Two carriages of a roundness gauge slide along this rail and are clamped to it. Measure from the granite under it and from its middle.

- Stone: 8 mm dowels stand 8 mm proud, 125 mm to each side; M8 threads at 180 mm.
- Carriages: 40 mm long, middles travelling to 153 mm each side. Beside their grooves the undersides lie at 25 mm height. The grooves have flanks at 60° to the stone, 34 mm apart if drawn on down to 24 mm, narrowing up to 42.2 mm.
- Clamps: an M8 stud through each carriage ends at 21 mm height in a shoe of 20 x 13.6 x 11 mm. At 150 N on its 63 mm lever it pulls 150 x 63 / (0.2 x 8) = 6 kN.
- Front: carriage lips hang 22.5 mm before the middle line. A 0.5 mm scale fits behind them, on M3 screws at 185 mm, 13 mm high.

It needs an M5 earth point. Expect copper dust. 60 a year.

Carriages that slide and clamp here need hard, true flanks, so the rail is milled from C45, hardened, ground and nickelled. Grooves 0.3 mm deep at the flanks' feet let the wheel run out. The prism stops at 41 mm, 1.2 mm short of the carriages' grooves, so they seat on the flanks alone.

A 6 kN pull puts 6 / (2 cos 60°) = 6 kN on each flank, 5.2 kN of it inward. That would close a rail slotted from below, so the T-slot has a solid 20 mm floor. The shoes enter through a 22 mm window under the left end, the T-cutter through a 12.5 mm hole above it.

The prism is 340 mm long on a 380 mm base, which leaves shoulders for the M8 screws. Their heads lie 1 mm below the surface. One dowel seat is round and the other 2 mm longer, so pitch errors don't jam.

The model, in build123d:

```python
"""Rail. The solid floor of its T-slot takes the squeeze of the carriages on the flanks."""

import math
from build123d import *

X, Y, Z = Vector(1, 0, 0), Vector(0, 1, 0), Vector(0, 0, 1)
LEFT, RIGHT = -1, 1
SIDES = (LEFT, RIGHT)
EDGE = 1
DRILL_POINT = 140
ROOT_R = 0.5  # inside corners of hardened pieces
DOWEL_D = 8
DOWEL_SEAT_D, DOWEL_SEAT_L, DOWEL_FLOAT, RAIL_DOWEL_X = 8.02, 9, 2, 125  # 8 F7
RAIL_L, RAIL_W, RAIL_H, RAIL_SCREW_X, RAIL_SCREW_Z = 380, 42, 24, 180, 15
PRISM_L, PRISM_W, PRISM_TOP, PRISM_ANGLE = 340, 34, 41, 60
RELIEF_R, RELIEF_DEPTH = 1, 0.3  # the grinding wheel runs out at the foot of each flank
RELIEF_Z = RAIL_H + RELIEF_R - RELIEF_DEPTH
RELIEF_Y = PRISM_W / 2 + (RELIEF_R - RELIEF_DEPTH) * math.tan(math.radians(PRISM_ANGLE / 2))
STUD_SLOT_W, SLOT_END = 8.4, 156
CUTTER_ENTRY_D = 12.5  # lets the T-slot cutter in at the slot's left end
TEE_W, TEE_Z = 14, (20, 32)
SHOE_WINDOW_L = 22
RAIL_EARTH_AT, RAIL_EARTH_L = (-170, RAIL_W / 2, 12), 12
SCALE_Z = 13
SCALE_SCREW_X = 185
SCALE_THREAD_L = 6.5
PITCH = {3: 0.5, 4: 0.7, 5: 0.8, 6: 1, 8: 1.25, 16: 2}
CLEAR = {3: 3.4, 4: 4.5, 5: 5.5, 6: 6.6, 8: 9}
COUNTERBORE = {3: 6.5, 4: 8, 5: 10, 6: 11, 8: 14}
ON_BASE = (Align.CENTER, Align.CENTER, Align.MIN)


def facing(point, way, across=None):
    """The place at point whose z is way and whose x is across."""
    return Plane(origin=point, x_dir=across, z_dir=way).location


def both_ways(size):
    return (-size / 2, size / 2)


def mirrored(half):
    """A closed outline from its right half."""
    return [*half, *[(-u, v) for u, v in reversed(half) if u]]


def outline(plane, points):
    with BuildSketch(plane, mode=Mode.PRIVATE) as sketch:
        Polygon(*points, align=None)
    return sketch.sketch


def prism(plane, points, span, mode=Mode.ADD):
    """Extrudes an outline between two offsets of its plane."""
    extrude(outline(plane.offset(min(span)), points), abs(span[1] - span[0]), dir=plane.z_dir, mode=mode)


def block(xs, ys, zs, mode=Mode.ADD):
    with Locations(tuple(sum(span) / 2 for span in (xs, ys, zs))):
        Box(*(abs(span[1] - span[0]) for span in (xs, ys, zs)), mode=mode)


def boss(point, way, diameter, length, mode=Mode.ADD):
    with Locations(facing(point, way)):
        Cylinder(diameter / 2, length, align=ON_BASE, mode=mode)


def bore(point, way, diameter, depth):
    boss(point, way, diameter, depth, Mode.SUBTRACT)


def drilled(point, way, diameter, depth):
    """A blind hole that ends in the drill's point."""
    bore(point, way, diameter, depth)
    with Locations(facing(Vector(point) + way * depth, way)):
        Cone(diameter / 2, 0, diameter / 2 / math.tan(math.radians(DRILL_POINT / 2)), align=ON_BASE, mode=Mode.SUBTRACT)


def core_hole(thread):
    return round(thread - PITCH[thread] + 0.01, 1)


def tapped(point, way, thread, depth):
    """A blind thread, with its core hole three pitches deeper."""
    drilled(point, way, core_hole(thread), depth + 3 * PITCH[thread])
    bore(point, way, thread, depth)


def counterbored(point, way, thread, sink, depth):
    bore(point, way, CLEAR[thread], depth)
    bore(point, way, COUNTERBORE[thread], sink)


def slot(point, way, along, travel, width, depth, mode=Mode.SUBTRACT):
    with BuildSketch(Plane(origin=point, x_dir=along, z_dir=way), mode=Mode.PRIVATE) as sketch:
        SlotCenterToCenter(travel, width)
    extrude(sketch.sketch, depth, dir=way, mode=mode)


def dowel_seats(along, span):
    """A reamed hole and a short slot in the sole, z = 0, for two of the slab's dowels."""
    drilled(-along * span / 2, Z, DOWEL_D - 0.2, DOWEL_SEAT_L + 2)
    bore(-along * span / 2, Z, DOWEL_SEAT_D, DOWEL_SEAT_L)
    slot(along * span / 2, Z, along, DOWEL_FLOAT, DOWEL_SEAT_D, DOWEL_SEAT_L)


def rim(builder, axis, end):
    """The outer edges of the first (0) or last (-1) face along an axis."""
    return builder.faces().filter_by(axis).sort_by(axis)[end].outer_wire().edges()


def flank(z):
    """The point of the prism's rear flank at a height."""
    return (PRISM_W / 2 - (z - RAIL_H) / math.tan(math.radians(PRISM_ANGLE)), z)


with BuildPart() as rail:
    block(both_ways(RAIL_L), both_ways(RAIL_W), (0, RAIL_H))
    chamfer(rim(rail, Axis.Z, -1), EDGE)
    prism(Plane.YZ, mirrored([flank(RAIL_H), flank(PRISM_TOP)]), both_ways(PRISM_L))
    fillet([rail.edges().sort_by_distance((x, 0, RAIL_H))[0] for x in both_ways(PRISM_L)], ROOT_R)
    slot((0, 0, TEE_Z[0]), Z, X, 2 * SLOT_END, TEE_W, TEE_Z[1] - TEE_Z[0])
    slot((0, 0, TEE_Z[0]), Z, X, 2 * SLOT_END, STUD_SLOT_W, PRISM_TOP)
    bore((-SLOT_END, 0, TEE_Z[0]), Z, CUTTER_ENTRY_D, PRISM_TOP)
    slot(((SHOE_WINDOW_L - TEE_W) / 2 - SLOT_END, 0, 0), Z, X, SHOE_WINDOW_L - TEE_W, TEE_W, TEE_Z[0])  # the shoes go in from below
    tapped(RAIL_EARTH_AT, -Y, 5, RAIL_EARTH_L)
    dowel_seats(X, 2 * RAIL_DOWEL_X)
    for side in SIDES:
        bore((-RAIL_L / 2, side * RELIEF_Y, RELIEF_Z), X, 2 * RELIEF_R, RAIL_L)
        counterbored((side * RAIL_SCREW_X, 0, RAIL_H), -Z, 8, RAIL_H - RAIL_SCREW_Z, RAIL_H)
        tapped((side * SCALE_SCREW_X, -RAIL_W / 2, SCALE_Z), Y, 3, SCALE_THREAD_L)

result = rail.part
```
